- Closes the tail of a small drone behind its removable battery. Opened and shut by fingertip, outdoors, in dry weather.
- Datum: the level hinge axis, at mid-width.
- Top cover: two eyes, each 4 mm wide and 2.7 mm across, centred 10.5 mm either side. A 1 × 10 mm coiled spring pin goes through each, from 6.6 to 16.6 mm off centre.
- The cover's edge, seen from the side, runs from 2.6 mm ahead of the axis to 4.2 mm behind at 10.9 mm down, then 7.1 mm behind from 16.9 mm down. Its top edge is hollowed round the axis for the door's front edge to swing in: 3.16 mm in radius over the middle 10 mm, falling to 2.5 mm at 19 mm off centre.
- Frame: its deck lies 29.4 mm below the axis. Two beads, 0.75 mm high, stand on it 5 mm behind the axis and 17.3 to 18.9 mm off centre; they are there to hold the door shut.
- The battery reaches 10.8 mm behind the axis. The body's tail below the door reaches about 13 mm. Its middle 26 mm is sunk to 11.7 mm, from the deck to 5.4 mm below it, so that a fingertip gets under the door's edge.
- The door must swing up 125°.
- 500,000 a year.

The door has to continue the body's skin, clear the battery and click shut without extra pieces. I mould it in PC-ABS as a 1 mm shell, curved over the top and down to 0.2 mm above the deck.

Thickened blocks inside the top edge take the pins. Each is notched for its eye with 0.2 mm of play either side, so the pin is held at both ends. The 0.99 mm bores let the coiled pins grip.

Two tongues, 1.6 mm wide and 0.8 mm thick, run forward from the tail wall just above the deck. Each has a 0.8 mm bead underneath, which overlaps the deck's bead by 0.55 mm, so the tongue must bend to pass. The bead's faces are 30° for shutting and 60° for holding. I expect about 4 N to shut and 6 N to open; both need testing, as does the tongues' life.

Slides in the mould form the pin bores and the room above the tongues.

The part in CadQuery (millimetres):

```python
"""Door. The nose points to -y; the hinge axis, the brief's datum, runs along x at y = 36.8, z = 41.9."""

import cadquery as cq
from math import atan2, cos, hypot, radians, sin, tan

WALL = 1  # shells
PLAY = 0.2
HEAD_PLAN = [(0, -81.6, 150), (17.6, -80, 4), (29.8, -68, 3), (31.5, -50, 200), (32.2, -27, 3)]
NECK = (21, -17.5)
TAIL_Y = 50
HEAD_SEAM = 38
BACK = [(-86, 42.5, 0, 0.3, 0.1, 35), (-68, 45.9, 0, 0.6, 0.15, 35), (-50, 47.8, 0, 0.7, 0.22, 35), (-30, 48.6, 0, 0.7, 0.25, 35),
        (-10, 48.1, 0, 0.7, 0.3, 30), (8, 46.9, 0, 0.7, 0.36, 26), (24, 45.4, 4, 0.8, 0.44, 24), (34.5, 44.2, 10, 0.8, 0.48, 24),
        (40.4, 42.7, 26, 0.9, 0.5, 24), (44.4, 39.2, 54, 1.1, 0.5, 24), (47.2, 32.5, 73, 1.2, 0.45, 24), (49.3, 22, 84, 1.4, 0.3, 24), (TAIL_Y, 10, 90, 1.5, 0.25, 24)]
CREASE_X, SHOULDER, CANOPY_DRAFT = 16, 1.3, 2
DECK_Z = 12.5
DOOR_AXIS = (36.8, 41.9)
DOOR_EYE_X = (8.5, 12.5)
DOOR_EYE_R = 1.35
DOOR_PIN_X = 6.6
DOOR_BORE = 0.99  # the coiled pins, 1.15 across when free, spring out in it; their drag in the eyes holds the door open against its 0.2 N mm
DOOR_LINE = [(34.7, 50), (34.7, 41), (41.5, 31), (44.4, 25), (44.4, 8)]  # (y, z)
DOOR_HALF = 20.9
CATCH_X = (17.3, 18.9)
CATCH_Y = 41.1
CATCH_Z = 13.5
BEAD = 0.85
TONGUE, BEAD_HOLD, BEAD_ENTRY = 0.8, 60, 30  # the door opens with about 6 N and shuts with 4


def slope(angle):
    return tan(radians(angle))


def whole(half):
    """An outline from its left half."""
    return [*half, *[(-p[0], *p[1:]) for p in reversed(half) if p[0]]]


def rect(x0, x1, y0, y1, radius=0):
    return [(x0, y0, radius), (x1, y0, radius), (x1, y1, radius), (x0, y1, radius)]


def outline(points, inset=0):
    """A wire around a polygon of (x, y) or (x, y, corner radius), with its edges moved in by inset."""
    corners = [cq.Vector(*p[:2]) for p in points]
    if sum(a.cross(b).z for a, b in zip(corners, corners[1:] + corners[:1])) < 0:
        return outline(points[::-1], inset)
    bends = []
    for k, corner in enumerate(corners):
        u, v = (corner - corners[k - 1]).normalized(), (corners[(k + 1) % len(corners)] - corner).normalized()
        turn = atan2(u.cross(v).z, u.dot(v))
        corner = corner + cq.Vector(0, 0, 1).cross(u + v) * (inset / (1 + u.dot(v)))
        radius = max(points[k][2] - (inset if turn > 0 else -inset), 0.2) if any(points[k][2:]) else 0
        run = radius * tan(abs(turn) / 2)
        bends.append([corner - u * run, corner + (v - u).normalized() * (hypot(radius, run) - radius), corner + v * run] if radius else [corner])
    edges = []
    for before, bend in zip(bends[-1:] + bends, bends):
        edges.append(cq.Edge.makeLine(before[-1], bend[0]))
        if bend[1:]:
            edges.append(cq.Edge.makeThreePointArc(*bend))
    return cq.Wire.assembleEdges(edges)


def pad(points, start, end, draft=0, plane="XY", inset=0):
    """An outline extruded from start to end along the plane's normal; it narrows on the way by the draft angle."""
    near = cq.Workplane(plane).workplane(offset=start).plane
    first = outline(points, inset).moved(cq.Location(near))
    if draft:
        far = cq.Workplane(plane).workplane(offset=end).plane
        last = outline(points, inset + abs(end - start) * slope(draft)).moved(cq.Location(far))
        return cq.Workplane(obj=cq.Solid.makeLoft([first, last], True))
    return cq.Workplane(obj=cq.Solid.extrudeLinear(first, [], near.zDir * (end - start)))


def even(rows, count):
    """Rows of sizes at even steps along their first two columns, on curves that never overshoot the given rows."""
    steps = [hypot(b[0] - a[0], b[1] - a[1]) for a, b in zip(rows, rows[1:])]
    rates = [[(v - u) / h for u, v in zip(a, b)] for a, b, h in zip(rows, rows[1:], steps)]
    slopes = [rates[0], *([2 * p * q / (p + q) if p * q > 0 else 0 for p, q in zip(a, b)] for a, b in zip(rates, rates[1:])), rates[-1]]
    for i in range(count):
        s, k = i * sum(steps) / (count - 1), 0
        while k < len(steps) - 1 and s > steps[k]:
            s, k = s - steps[k], k + 1
        t, h = s / steps[k], steps[k]
        yield [(1 + 2 * t) * (1 - t) ** 2 * a + t * (1 - t) ** 2 * h * p + t * t * (3 - 2 * t) * b + t * t * (t - 1) * h * q for a, b, p, q in zip(rows[k], rows[k + 1], slopes[k], slopes[k + 1])]


def both(shape):
    return shape.mirror("YZ", union=True)


ALONG_Y = "XZ"  # sketches in (x, z); depths count toward the nose


def canopy(inset=0):
    """The top cover and the door as one body: a crowned back with two creases, on drafted sides."""
    rows = []
    for y, z, lean, fall, steep, half in even(BACK, 30):
        xs = [0, 8, CREASE_X - 2, CREASE_X - 0.5, CREASE_X + 0.8, CREASE_X + 2.5, (CREASE_X + 2.5 + half) / 2, half]
        drops = [(x, inset * 1.04 + (fall * (x / CREASE_X) ** 2 if x < CREASE_X else fall + steep * (x - CREASE_X))) for x in xs]
        drops = [(-x, d) for x, d in drops[:0:-1]] + drops
        steps = [*xs[:6], 22, 26]
        points = [cq.Vector(x, y - d * sin(radians(lean)), z - d * cos(radians(lean))) for x, d in drops]
        row = cq.Edge.makeSpline(points, parameters=[26 - s for s in steps[:0:-1]] + [26 + s for s in steps])
        rows.append(cq.Wire.assembleEdges([row]))
    crown = next(f for f in cq.Solid.makeLoft(rows).Faces() if f.geomType() == "BSPLINE")
    sides = pad(whole([*HEAD_PLAN, (*NECK, 3), (NECK[0], 20, 100), (19.4, 54, 0)]), DECK_Z + PLAY - inset, 52, CANOPY_DRAFT,
                inset=inset - (HEAD_SEAM - DECK_Z - PLAY + inset) * slope(CANOPY_DRAFT))
    form = min(sides.val().split(crown).Solids(), key=lambda s: s.Center().z).clean()
    back = max(form.Faces(), key=lambda f: f.BoundingBox().zmax)
    shoulders = [e for e in back.Edges() if e.positionAt(0.5).z > DECK_Z + 1]
    return cq.Workplane(obj=form).newObject(shoulders).fillet(max(SHOULDER - inset, 0.5))


def behind_door():
    """All that lies behind the door's seam."""
    return pad([*DOOR_LINE, (60, DOOR_LINE[-1][1]), (60, DOOR_LINE[0][1])], -DOOR_HALF, DOOR_HALF, plane="YZ")


def catch_bead(y, z, height):
    """The beads on the deck and on the door's tongues, which click past each other, (y, z)"""
    crest = 0.15 if height > 0 else -0.15
    return [(y - crest - height / slope(BEAD_HOLD), z), (y - crest, z + height), (y + crest, z + height), (y + crest + height / slope(BEAD_ENTRY), z)]


def make_door():
    (y, z), r = DOOR_AXIS, DOOR_EYE_R
    door = canopy().intersect(behind_door()).cut(canopy(WALL))

    eye = pad([(y - r, z + 3), (y - r, z - r, 1.2), (y + 7, z - r), (y + 7, z + 3)], DOOR_PIN_X - 0.4, CATCH_X[0] - 0.2, plane="YZ")
    door = door.union(both(eye.intersect(canopy(WALL / 2 + 0.1))))

    slot = pad(rect(DOOR_EYE_X[0] - PLAY, DOOR_EYE_X[1] + PLAY, 30, y + 2.7), 38, 45)
    relief = pad(rect(0, 18, y + r + 0.3, 45), z - 2, z + 3).intersect(canopy(WALL + 0.05))
    door = door.cut(both(slot)).cut(both(relief))

    bore = cq.Workplane("YZ", origin=(1, 0, 0)).center(y, z).circle(DOOR_BORE / 2).extrude(24)
    door = door.cut(both(bore))

    tongue = pad(rect(*CATCH_X, CATCH_Z, CATCH_Z + TONGUE), 1.75 - CATCH_Y, -TAIL_Y, -0.6, ALONG_Y).intersect(canopy(WALL / 2))
    bead = pad(catch_bead(CATCH_Y, CATCH_Z + 0.05, -BEAD), *CATCH_X, plane="YZ")
    return door.union(both(tongue)).union(both(bead))


result = make_door()
```
